A rover's camera mast has two 30 mm square tubes at 160 mm between centres, and this crosspiece ties them together partway up; one is made a year. Measured from the crosspiece's own centre, each tube's near wall has a 6.6 mm hole on the crosspiece's axis with 15 mm of M6 screw standing through it, a horizontal stay with a 25 mm square end and an M6 thread meets the front at mid-length, and an equipment shelf starts 77.5 mm above. Horizontal jolts of 1 g make the stay push or pull with about 80 N, outdoors in dust.

80 N at the middle of a 130 mm span gives 2.6 N m, which stresses a 25 mm square bar to under 2 MPa even through its cross hole. The joints settle the size: 25 mm gives the stay's end a full face to seat on and leaves ample metal round an M6 thread in each end.

I saw it from aluminium 6061-T6 bar to 130 mm, the clear distance between the tubes. The square ends then set the mast's width as the screws draw up. Each end is threaded 17 mm deep, and one 6.6 mm hole runs from back to front for the stay's screw. Drilling in a jig keeps the end holes on the axis. The bar is anodised.

CAD program (FreeCAD, mm):

```python
"""Lower rung: the mast's crosspiece, drawn where it stands on the rover, with its own centre at (0, -126, 822.5).
x runs along the bar, y to the front and z up."""

import math
import FreeCAD as App
import Part
from FreeCAD import Vector

X = Vector(1, 0, 0)
Y = Vector(0, 1, 0)
PITCH = {2.5: 0.45, 3: 0.5, 4: 0.7, 5: 0.8, 6: 1, 8: 1.25, 10: 1.5, 12: 1.5}  # ISO coarse threads, and the fine one of a cable gland
CLEARANCE = {2.5: 2.9, 3: 3.4, 4: 4.5, 5: 5.5, 6: 6.6, 8: 9, 10: 11}  # ISO 273, medium

BAR = 25
MAST = 30
MAST_X = 80
MAST_Y = -126
MAST_GAP = 2 * MAST_X - MAST
BRACE_Z = 822.5
RUNG_SCREW_D = 6
RUNG_SCREW_LENGTH = 45
LINK_SCREW_D = 6


def thread_depth(d, length, grip):
    return math.ceil(length - grip + 2 * PITCH[d])


def tapped_hole(d, mouth, way, depth):
    pitch = PITCH[d]
    thread = Part.makeCylinder(d / 2, depth, mouth, way)
    core = Part.makeCylinder(round(d - pitch, 1) / 2, depth + 2 * pitch, mouth, way)
    return [thread, core]


rung = Part.makeBox(MAST_GAP, BAR, BAR, Vector(-MAST_GAP / 2, MAST_Y - BAR / 2, BRACE_Z - BAR / 2))

holes = []
for way in (-1, 1):
    mouth = Vector(way * MAST_GAP / 2, MAST_Y, BRACE_Z)
    holes += tapped_hole(RUNG_SCREW_D, mouth, X * -way, thread_depth(RUNG_SCREW_D, RUNG_SCREW_LENGTH, MAST))
holes.append(Part.makeCylinder(CLEARANCE[LINK_SCREW_D] / 2, BAR, Vector(0, MAST_Y - BAR / 2, BRACE_Z), Y))

for hole in holes:
    rung = rung.cut(hole)

result = rung.removeSplitter()
Part.show(result)
```
